Two upright steel arms, with 50 mm between their inner faces, carry the tray of a sorting robot. We need the block that joins them to the tray's flat carrier plate, which lies across the top of both. Two M4 x 60 screws run through the front arm and this block into threads in the rear arm; their axes lie 38 mm apart and 5 mm below the carrier. The carrier is held from above by four M4 screws, 30 mm apart from arm to arm and 22 mm apart the other way. While the tray tips, 100 N may act 78 mm to one side of the pair's middle. A hand can get under the block as the tray shuts. The yearly number is 2,000.

The block has to be clamped between the arms and hold the carrier down, so a solid piece of flat bar is enough: 49.8 mm long, 50 wide and 10 high. The missing 0.2 mm lets it drop in; the long screws then pull the arms against its ends.

Those screws pass 4.5 mm holes at mid-height, which puts them 5 mm below the carrier. The four M4 threads from above lie 8 mm inward of them, leaving 3.75 mm of metal between, and as much outside.

The offset load makes 100 x 0.078 = 7.8 N m. Over the 30 mm pitch that is 260 N on one pair of screws, 130 N each, which M4 threads in 6061-T6 hold easily.

All four lower edges are chamfered by 1.5 mm. Chamfers at the arms alone would leave the other two sharp, which run from arm to arm, and those are the ones that a hand under the block meets as the tray shuts. The bar is sawn, then its ends are faced and drilled from both sides to the middle, so a drill need go only 25 mm deep. It is anodised.

The model, in FreeCAD:

```python
"""Saddle."""

import FreeCAD as App
import Part
from FreeCAD import Vector

SIDES = (-1, 1)
CLEAR = {3: 3.4, 4: 4.5, 5: 5.5, 6: 6.2, 8: 8.4}


def grid(x, y, pitch_x, pitch_y):
    """Corners of a rectangle about x, y; two points if one pitch is nil."""
    return sorted({(x + i * pitch_x / 2, y + j * pitch_y / 2) for i in SIDES for j in SIDES})


ARM_PITCH = 54
ARM_T = 4
CARRIER_TOP = 129.5
CARRIER_Y = 45
CARRIER_T = 5
ARM_TOP = CARRIER_TOP - CARRIER_T
SADDLE_L, SADDLE_W, SADDLE_H, SADDLE_CHAMFER = ARM_PITCH - ARM_T - 0.2, 50, 10, 1.5
SADDLE_BOLTS = grid(0, 0, 30, 22)
ARM_SCREWS = grid(CARRIER_Y, ARM_TOP - SADDLE_H / 2, 38, 0)

saddle = Part.makeBox(SADDLE_L, SADDLE_W, SADDLE_H, Vector(-SADDLE_L / 2, -SADDLE_W / 2, -SADDLE_H / 2))
bottom = [e for e in saddle.Edges if e.CenterOfMass.z < -SADDLE_H / 2 + 0.01]
saddle = saddle.makeChamfer(SADDLE_CHAMFER, bottom)  # all round, for a hand under the block

holes = [Part.makeCylinder(2, SADDLE_H + 2, Vector(x, y, -SADDLE_H / 2 - 1)) for x, y in SADDLE_BOLTS]
holes += [
    Part.makeCylinder(CLEAR[4] / 2, SADDLE_L + 2, Vector(-SADDLE_L / 2 - 1, y - CARRIER_Y, 0), Vector(1, 0, 0))
    for y, _ in ARM_SCREWS
]
saddle = saddle.cut(holes)

result = saddle
Part.show(result)
```
